Design the tank of a 12-port extraction manifold. The operator watches tubes fill inside it while a pump holds it up to 80 kPa below room pressure. Solvent vapours: methanol, acetonitrile, hexane.

Heights run from the underside, x along the length from the middle.
- Lid: seals on a flat rim at 162. Its groove is 236 x 89 mm outside and 202.5 x 60.5 inside.
- Outlets hang to 145.3. The rack holds 100 mm tubes with their bottoms 23.8 above your floor, ending 6.5 below the outlets.
- Rack: plates 196 x 54 mm with corners rounded to 3, lowered from above, the lower one 18 above the floor. A notch in their +x ends, 23 wide and 8 deep, passes the stem's head, which is 5 thick. Three feet, 13 mm across where they touch, at (-90, 0) and (90, ±18.5). The floor should centre them.
- Pump outlet: an M12 stem through the +x end at height 49, with an 18 mm head inside. Outside, a 21 mm sleeve seals with an O-ring of 14 mm bore and 2 mm cord.
- Base: a pocket 231 x 83 mm, 9 deep.

500 a year.

Clear, stiff and indifferent to these solvents means glass. I have soda-lime glass pressed and annealed, then the rim ground flat and the outlet drilled. Die and plunger need 1 degree of draft on all walls.

The stack of tubes and outlets puts the floor at 15 mm, so the room is 147 deep. It measures 205 x 62 mm at the rim. The long walls are 12 mm thick: as a beam fixed at its ends, one bears (0.08 x 205²/12)/(12²/6) = 11.7 MPa, and the floor's support lowers that. The ends span only 62 mm, but the corners pass the long walls' moment on to them. As a closed frame, 213 x 74 mm between the middles of its walls, the tank has 159 N mm per mm of height at its corners. In ends of 8 mm that makes 159/(8²/6) = 14.9 MPa, again before the floor's support, so this sum doesn't prove the 8 mm. A test at full vacuum must confirm both.

The floor's edges are rounded to 3.5 mm. Its flat part ends just where the feet do, which centres the rack. Round the outlet both faces stand upright over a 24 mm wide pad, so that sleeve and head sit square. The hole is 12.5 mm, chamfered to 13 outside, clear of the O-ring.

CAD program (build123d, mm):

```python
"""Chamber."""

from math import radians, tan
from build123d import *

EDGE = 0.5
DRAFT = 1
SLOPE = tan(radians(DRAFT))
GLASS_L, GLASS_W, GLASS_H = 233, 86, 162  # every wall leans by DRAFT, for die and plunger
RIB_T, RIB_R, RIB_BLEND = 13, 4.5, 3
BELLY_L, BELLY_R = 221, 12
BELLY_Z = 5
ROOM_L, ROOM_W, ROOM_R, ROOM_FLOOR, FLOOR_R = 205, 62, 9.5, 15, 3.5
PAD = 24  # round the outlet both faces of the wall stand upright
OUTLET_Z = 49
OUTLET_D = 12.5
WALL_X = BELLY_L / 2 - (GLASS_H - OUTLET_Z - PAD / 2) * SLOPE
STEM_X = ROOM_L / 2 - (GLASS_H - OUTLET_Z + PAD / 2) * SLOPE


def revolved(outline):
    """A round feature about z, from an outline of (diameter, z) points."""
    with BuildPart() as feature:
        with BuildSketch(Plane.XZ):
            Polygon((0, outline[0][1]), *[(d / 2, z) for d, z in outline], (0, outline[-1][1]), align=None)
        revolve(axis=Axis.Z)
    return feature.part


def countersink(d):
    """A 90 degree cone down from z = 0."""
    return revolved([(d, 0), (0, -d / 2)])


def make_glass_blank(rim_stock=0):
    """The pressing: two flat sides whose edges stand out as ribs round a narrower belly."""
    height = GLASS_H + rim_stock
    rim = Plane.XY.offset(height)
    with BuildPart() as room:
        with BuildSketch(rim):
            RectangleRounded(ROOM_L, ROOM_W, ROOM_R)
        extrude(amount=ROOM_FLOOR - height, taper=DRAFT)
        fillet(room.edges().group_by(Axis.Z)[0], FLOOR_R)
    with BuildPart() as glass:
        with BuildSketch(rim):
            Rectangle(BELLY_L, GLASS_W - RIB_T)
        extrude(amount=BELLY_Z - height, taper=DRAFT)
        fillet(glass.edges().filter_by(Axis.Y).group_by(Axis.Z)[0], BELLY_R)
        with BuildSketch(rim):
            with GridLocations(0, GLASS_W - RIB_T, 1, 2):
                RectangleRounded(GLASS_L, RIB_T, RIB_R)
        extrude(amount=-height, taper=DRAFT)
        fillet([e for e in glass.edges() if abs(e.center().X) < BELLY_L / 2 and 1 < e.center().Z < height - 1
                and ROOM_W / 4 < abs(e.center().Y) < (GLASS_W - RIB_T) / 2], RIB_BLEND)
        add(room.part, mode=Mode.SUBTRACT)
        with Locations(((STEM_X + WALL_X) / 2, 0, OUTLET_Z)):
            Box(WALL_X - STEM_X, PAD, PAD + 2)
        chamfer(glass.faces().sort_by(Axis.Z)[-1].edges(), EDGE + rim_stock)
    return glass.part


with BuildPart() as chamber:
    add(make_glass_blank())
    with Locations(Plane.YZ.offset(WALL_X)), Locations((0, OUTLET_Z)):
        Hole(OUTLET_D / 2, WALL_X - STEM_X)
        add(countersink(OUTLET_D + EDGE), mode=Mode.SUBTRACT)

result = chamber.part
```
